Inside the robot's sealed steel hull, two terminal blocks join the arm's wiring to the electronics. I need the piece that holds one block on the hull's upright side wall. The wall is 2.5 mm mild steel, painted after welding, and must not be pierced, since rain and puddle water reach its outside.

Taking the block's centre as datum, its two M3 screws sit 49 mm to either side on the long axis. The body is 90 long, 26 wide and 22 high. Its mounting ears are 3 thick and carry it out to 53 mm each way. The screws are 6 mm long under the head. The load is only the block's 65 g and the pull of plugging in cables. We build 40 a year.

The wall can't be drilled through, and 2.5 mm is too thin for a safe blind thread. So the threads go into a separate strip, welded to the wall before painting. S235 welds to the hull without trouble, and the outline and holes come straight off the laser, ready for tapping.

The strip is 4 mm thick. A 6 mm screw through a 3 mm ear enters it by 3 mm, a full diameter of thread, and stops 1 mm short of the wall. At 110 mm long it supports both ears to their ends. I keep it 16 mm wide under the 26 mm block, which leaves 5 mm along each side for the weld bead, so the block still sits flat. The two M3 holes are 98 mm apart and run right through the strip; the wall closes them behind. The corners have a 1 mm radius.

CAD program (build123d, mm):

```python
"""Terminal pad."""

from build123d import *

def grid(xs, ys):
    return [(x, y) for x in xs for y in ys]


EAR_W = 8
TERMINAL_POLES, TERMINAL_PITCH = 24, 3.5  # the hull's 46 circuits take two blocks
TERMINAL, TILT_CASE = (TERMINAL_POLES * TERMINAL_PITCH + 6, 26, 22), (48, 24, 18)  # length, width, height
TERMINAL_PAD_W, TERMINAL_PAD_T = 16, 4
TERMINAL_SCREWS, TILT_SCREWS = [grid((-(length + EAR_W) / 2, (length + EAR_W) / 2), (0,)) for length in (TERMINAL[0], TILT_CASE[0])]


def holes(diameter, places):
    with Locations(*places):
        Hole(diameter / 2)


length = TERMINAL[0] + 2 * EAR_W + 4
width = TERMINAL_PAD_W
thickness = TERMINAL_PAD_T
hole = 3
places = TERMINAL_SCREWS
corner = 1

with BuildPart() as strip:
    with BuildSketch():
        RectangleRounded(length, width, corner) if corner else Rectangle(length, width)
    extrude(amount=thickness)
    if hole:
        holes(hole, places)

result = strip.part
```
